A rack server is screwed to its rack by an ear on each side, which also carries a pull handle. Dimensions run from the server's centreline, its mid-height and the front edge of its side wall. The wall's outer face is at 217.5 mm, with M3 studs 17 and 34 mm back, 13 mm above and below the middle; other parts start 42 mm back. The rack post's face lies 2 mm ahead of the edge and begins 225 mm out. Its M5 or M6 holes are at 232.55 mm, at mid-height and 15.875 mm above and below, and the front ends at 241.3 mm. The handle has M3 threads at 223.3 mm, 17 mm above and below the middle, and may be pulled with 100 N. On the left side only, a drive lever 3.5 mm high, centred 11 mm below the middle, sweeps up to 1.1 mm outside the wall, as far as 10 mm back. The unit is 44.45 mm high. 40,000 ears are needed a year.

Part of each handle screw's head lies over the rack post, so it must end flush with the ear's rear face. That sets the thickness: 2 mm steel takes a 90 degree countersink 6.3 mm wide and still leaves 0.45 mm of straight hole.

The ear is a simple angle, 43.5 mm high, stamped from plain steel and then zinc plated so that its cut edges are covered too. Slots of 8 x 6.6 mm take up the scatter between racks.

The lever needs a notch on the left side only. I cut one 4.5 mm high both above and below the middle, so the same ear turned over fits the other side and one die makes all 40,000.

Notches and countersinks weaken the bend. Taking both out of the height leaves 21.9 mm. With 100 N acting 4.8 mm from the wall's middle, the stress is about 33 MPa.

The model, in CadQuery:

```python
"""Rack ear."""

import cadquery as cq

T = 1  # body sheet, and its inside bend radius
WIDTH = 437
HEIGHT = 43.5
OUTER = WIDTH / 2 - T
MID = HEIGHT / 2
SIDES = (-1, 1)
CLEAR_M3 = 3.4
RACK_W, RACK_HOLES, RACK_RISE, RACK_SLOT = 482.6, 465.1, 15.875, (8, 6.6)
EAR_T, EAR_Y, EAR_END_Y = 2, -4, 41
HANDLE_X = 223.3
HANDLE_RISE = 17
HANDLE_SINK_D, HANDLE_HOLE_D = 6.3, 3.2
LEVER_Z = (3.1, 12.5)
LEVER_PLATE = 3.5
TOE_WINDOW = (7.5, 5.5)
TOE_Z = LEVER_Z[1] - LEVER_PLATE / 2
TOE_ROOM = (1.4, 4.5)
PIN_Y = 2.5

EAR_STUDS = [(y, dz) for y in (17, 34) for dz in (-13, 13)]

drilled = True

# folded sheet
x, y = OUTER + EAR_T, EAR_Y + EAR_T
ear = (
    cq.Workplane("XY", origin=(0, 0, -MID))
    .polyline([
        (OUTER, EAR_END_Y),
        (OUTER, EAR_Y),
        (RACK_W / 2, EAR_Y),
        (RACK_W / 2, y),
        (x, y),
        (x, EAR_END_Y),
    ])
    .close()
    .extrude(HEIGHT)
)
ear = ear.edges(cq.selectors.NearestToPointSelector((x, y, 0))).fillet(T)
ear = ear.edges(cq.selectors.NearestToPointSelector((OUTER, EAR_Y, 0))).fillet(T + EAR_T)
ear = ear.edges("(|Y and >X) or (|X and >Y)").fillet(2)

slots = (
    cq.Workplane("XZ", origin=(RACK_HOLES / 2, EAR_Y, 0))
    .rarray(1, RACK_RISE, 1, 3)
    .slot2D(*RACK_SLOT)
    .extrude(-EAR_T)
)
studs = (
    cq.Workplane("YZ", origin=(OUTER, 0, 0))
    .pushPoints(EAR_STUDS)
    .circle(CLEAR_M3 / 2)
    .extrude(EAR_T)
)
# room for the first lever's toe and heel
toe_room = (
    cq.Workplane("XY", origin=(OUTER, EAR_Y, 0))
    .pushPoints([(0, 0, s * (MID - TOE_Z)) for s in SIDES])
    .box(2 * EAR_T, PIN_Y + TOE_WINDOW[0] - EAR_Y, TOE_ROOM[1], centered=(False, False, True))
)
ear = ear.cut(slots).cut(studs).cut(toe_room)

if drilled:
    mouth = HANDLE_SINK_D + 2  # the countersink runs out in the bend
    ear = (
        ear.copyWorkplane(cq.Workplane("ZX", origin=(HANDLE_X, EAR_Y + EAR_T + 1, 0)))
        .pushPoints([(s * HANDLE_RISE, 0) for s in SIDES])
        .cskHole(HANDLE_HOLE_D, mouth, 90)
    )

result = ear
```
